Each robot stands on two fixed legs, and inside each is the member that carries everything above the hip. That's the part wanted here, 80 a year.

It joins two level steel plates, each 52 x 92 and 8 thick. From the lower plate's top face to the upper plate's underside is 670 mm. The upper plate sits 39.5 mm nearer the robot's middle, so the leg leans by 3.3° sideways and not at all fore and aft. Both plates have a 21 hole in the middle, and a bundle of cables up to 17 across runs from one to the other.

The decorative leg shell leaves at least 125 x 130 mm inside. Above the hip sit about 15 kg, and a visitor may push with 40 N at 1018 mm above the lower plate; two legs share this. The robot shouldn't visibly sway. Dry indoor use.

A closed section that also serves as a cable duct answers both needs, so I take standard square tube, 40 x 40 x 2, in S235, which welds readily to the plates. The 36 mm inside passes the 17 mm bundle with room for plugs.

Strength is no issue. Half the push gives 20 N x 1018 mm = 20 N m at the foot, and with a section modulus of about 3,500 mm³ that is under 6 MPa. Sway matters more: under the same push the tube's own bending moves the hip by about 0.25 mm, which nobody will see.

The lean is made by the saw alone. Both ends are mitred by 3.3° and parallel to each other, 671 mm apart along the tube, so the plates lie level without wedges or bending. The tube needs no holes. It is powder coated after welding, so that the coating covers the seams.

The part in build123d (millimetres):

```python
"""Leg column, drawn upright with the tube along z; z = 0 is the floor, 82 below the lower plate's top face."""

from build123d import *

CHASSIS_Z, CHASSIS_T = 70, 4
DECK = CHASSIS_Z + CHASSIS_T
LEG_LEAN = 3.3
COLUMN = 40
COLUMN_WALL = 2
HIP_Z = 760
FLANGE = (52, 92, 8)
CUT, KEEP = Mode.SUBTRACT, Mode.INTERSECT


def slab(x=(-600, 600), y=(-600, 600), z=(-600, 1600)):
    """A block between the given faces; those left out lie far away."""
    return Solid.make_box(abs(x[1] - x[0]), abs(y[1] - y[0]), abs(z[1] - z[0]), Plane((min(x), min(y), min(z))))


def square_tube(size, wall, z0, z1):
    with BuildPart() as tube:
        with BuildSketch(Plane.XY.offset(z0)):
            RectangleRounded(size, size, 2 * wall)
            RectangleRounded(size - 2 * wall, size - 2 * wall, wall, mode=CUT)
        extrude(amount=z1 - z0)
    return tube.part


tube = square_tube(COLUMN, COLUMN_WALL, 0, 800)
with BuildPart() as column:
    add(tube)
    add(Rot(0, LEG_LEAN, 0) * slab(z=(DECK + FLANGE[2], HIP_Z - FLANGE[2])), mode=KEEP)

result = column.part
```
